A robot's forearm rolls on a hollow gear, with the cable harness passing through its middle. The gear's input is a thin tube, driven by a small belt.

All z in mm, rearward from the gear's seat:
- Tube: 29.49 outside, 26 inside, free from z 16.5 to its end at 31.5. A flat 0.6 deep lies round z 20.5.
- Front limit: a housing wall ends at z 15.
- Belt: AT3, 6 wide, centred at z 27.5. It may wander 1 to each side between the rims of the motor's 32-tooth pulley.
- Reduction: between 1.45 and 1.5.
- Belt and pulley turn in a round pocket, 51 across.
- Cables leave the tube at the rear, so nothing may stick out there.
- Peak torque 1.4 N m. Demand is 1,000 a year.

The pocket limits the diameter. With 47 teeth the pulley measures 44.5 mm and the belt's back about 46.3, which leaves about 2.4 mm. The reduction is 47 / 32 = 1.47.

The rear must stay clear for the cables, so the hub faces forward into the gap between wall and belt. It runs from z 16.5 to 23.5 and clears the wall by 1.5 mm. The teeth follow to z 31.5, flush with the tube. They are 8 mm long, so the belt stays on them when it wanders.

The hub is 39 mm across, which leaves a 4.75 mm wall for two M3 set screws at right angles. Small screws suffice on so large a bore: 1.4 N m is only 1.4 / 0.0147 = 95 N at the tube's surface. One screw bears on the flat.

Like most small toothed pulleys it starts as toothed 6061-T6 bar, and is then turned, tapped and anodised.

The part in FreeCAD (millimetres):

```python
"""J4 pulley."""

import math
import FreeCAD as App
import Part
from FreeCAD import Vector

EDGE = 0.3

# AT3 belt
PITCH = 3
WIDTH = 6
FLOOR, DEPTH, TIP = 1.5, 1, 0.25     # floor width, depth, radius of the tips

TEETH = 47
BORE = 29.5
MIDDLE = 27.5
HUB = 39
HUB_END = 16.5
SCREW = 3
SCREW_Z = 20
SET_SCREW_ANGLES = (0, -90)

OD = round(TEETH * PITCH / math.pi - 0.41, 2)
LOW, HIGH = MIDDLE - WIDTH / 2 - 1, MIDDLE + WIDTH / 2 + 1


def outline(corners):
    """A face with corners (x, y) or (x, y, radius)."""
    points = [Vector(c[0], c[1], 0) for c in corners]
    stretches = []
    for k, corner in enumerate(corners):
        point = points[k]
        if len(corner) == 2:
            stretches.append([point])
            continue
        a = (point - points[k - 1]).normalize()
        b = (points[(k + 1) % len(points)] - point).normalize()
        r = corner[2]
        leg = r * math.tan(a.getAngle(b) / 2)
        middle = point + (b - a).normalize() * (math.hypot(r, leg) - r)
        stretches.append([point - a * leg, middle, point + b * leg])
    edges = []
    for this, following in zip(stretches, stretches[1:] + stretches[:1]):
        if len(this) == 3:
            edges.append(Part.Arc(*this).toShape())
        edges.append(Part.LineSegment(this[-1], following[0]).toShape())
    return Part.Face(Part.Wire(edges))


def section():
    """The toothed bar: 50 degree grooves, on whose floors the belt's teeth seat."""
    r = OD / 2
    mouth = FLOOR / 2 + DEPTH * math.tan(math.radians(25))
    x_mouth = math.sqrt(r * r - mouth * mouth)
    groove = [(x_mouth, -mouth, TIP), (r - DEPTH, -FLOOR / 2), (r - DEPTH, FLOOR / 2), (x_mouth, mouth, TIP)]
    corners = []
    for k in range(TEETH):
        a = 2 * math.pi * (k + 0.5) / TEETH
        for x, y, *radius in groove:
            corners.append((x * math.cos(a) - y * math.sin(a), x * math.sin(a) + y * math.cos(a), *radius))
    return outline(corners)


# Turned blank: corners (r, z), drawn on the -x side so that the seam falls in a groove
profile = [
    (HUB / 2 - EDGE, HUB_END),
    (HUB / 2, HUB_END + EDGE),
    (HUB / 2, LOW),
    (OD / 2 - EDGE, LOW),
    (OD / 2, LOW + EDGE),
    (OD / 2, HIGH - EDGE),
    (OD / 2 - EDGE, HIGH),
    (BORE / 2 + EDGE, HIGH),
    (BORE / 2, HIGH - EDGE),
    (BORE / 2, HUB_END + EDGE),
    (BORE / 2 + EDGE, HUB_END),
]
points = [Vector(-r, 0, z) for r, z in profile]
blank = Part.Face(Part.makePolygon(points + points[:1])).revolve(Vector(0, 0, 0), Vector(0, 0, 1), 360)

# Gaps between the teeth
bar = section().extrude(Vector(0, 0, HIGH - LOW))
bar.translate(Vector(0, 0, LOW))
gaps = Part.makeCylinder(OD / 2 + 1, HIGH - LOW, Vector(0, 0, LOW)).cut(bar)
pulley = blank.cut(gaps)

# Two set screws at right angles, through the hub's wall
for angle in SET_SCREW_ANGLES:
    out = Vector(math.cos(math.radians(angle)), math.sin(math.radians(angle)), 0)
    start = out * (BORE / 2 - 1.5) + Vector(0, 0, SCREW_Z)
    pulley = pulley.cut(Part.makeCylinder(SCREW / 2, (HUB - BORE) / 2 + 2.5, start, out))

result = pulley
Part.show(result)
```
